Design the swinging vane of a water turbine in a pool cleaner. Eight per turbine make 480,000 a year.

Measure from the rotor axis. The hub is 48 mm across and 50 mm long. Each vane hinges in a round socket at radius 19 mm, with a bore of 6.25 mm at mid-length and 6.7 mm at the ends. The socket's mouth is 4.3 to 4.9 mm wide, and the vane enters endwise. The mouth's flanks stop the vane with its chord 47° and 88° off the radius.

The chamber is 94 mm in bore and 51.6 mm wide, with its centre 5 mm towards the working side. The wall between its two ports reaches 29° to either side of that direction. An open vane must come close to the wall there without touching; on the return side the wall folds it back towards the hub.

Pressure across a working vane is 0.15 bar, or 0.3 bar when stalled. It folds once a turn at 630 rpm, in gritty pool water without grease.

The hinge runs wet and ungreased, so the vane is moulded in acetal, 49.6 mm long.

A 6 mm root bead turns in the socket and can't pull through the 4.9 mm mouth. The chord is 33.5 mm. At the 47° stop the 4 mm tip bead reaches a radius of 50.5 mm. The wall is at 52 mm in the middle of the working side and at 51.3 mm by the ports, so the gap is 0.8 to 1.5 mm. The blade is curved to a radius of 23.7 mm, so it bends over the rim of the hub, of 24 mm radius, when folded; a straight one would cut into it. The tip stays well off the hub: at the 88° stop it still reaches 41 mm, just inside the return wall at 42 mm.

The blade is 2.2 mm thick. Stalled, about 31 mm of it stands beyond the flank that supports it: 0.03 × 49.6 × 31² / 2 = 715 N·mm on a section of 40 mm³, or 18 MPa.

The mould parts through both beads to keep them round and straight. The root bead would be the thickest section, so it is cored by four pockets with ribs between, on the side that bears no load.

CAD program (OpenSCAD, mm):

```openscad
// Vane. The root bead lies on z, the tip on +x.

$fn = 96;

HUB_HALF = 25;
VANE_LENGTH = 33.5;
VANE_ARCH = 45;
VANE_T = 2.2;
BEAD_D = 6;
BEAD_CORES = 4;
TIP_D = 4;

eps = 0.01;
half = HUB_HALF - 0.2;

function arc(r, from, to, steps = 48) =
    [for (k = [0 : steps]) let (a = from + (to - from) * k / steps) r * [cos(a), sin(a)]];

module vane_arch() {
    radius = VANE_LENGTH / 2 / sin(VANE_ARCH);
    translate([VANE_LENGTH / 2, -radius * cos(VANE_ARCH)])
        polygon(concat(
            arc(radius + VANE_T / 2, 90 - VANE_ARCH, 90 + VANE_ARCH),
            arc(radius - VANE_T / 2, 90 + VANE_ARCH, 90 - VANE_ARCH)
        ));
}

// a rounded pocket, open towards +y and narrowing by the draft to its floor
module bead_core(x0 = -1.4, x1 = 0.5, length = 9.4, r = 0.8, floor_y = -0.6, draft = 2) {
    depth = BEAD_D / 2 - floor_y;
    rotate([-90, 0, 0])
        hull()
            for (x = [x0 + r, x1 - r], y = [-1, 1] * (length / 2 - r))
                translate([x, y, floor_y])
                    cylinder(h = depth + eps, r1 = r - depth * tan(draft), r2 = r + eps * tan(draft));
}

difference() {
    translate([0, 0, -half])
        linear_extrude(2 * half) {
            vane_arch();
            circle(d = BEAD_D);
            translate([VANE_LENGTH, 0])
                circle(d = TIP_D);
        }
    // the root bead is cored out between ribs, on the side that bears no load
    for (k = [0 : BEAD_CORES - 1])
        translate([0, 0, 2 * half * ((k + 0.5) / BEAD_CORES - 0.5)])
            bead_core();
}
```
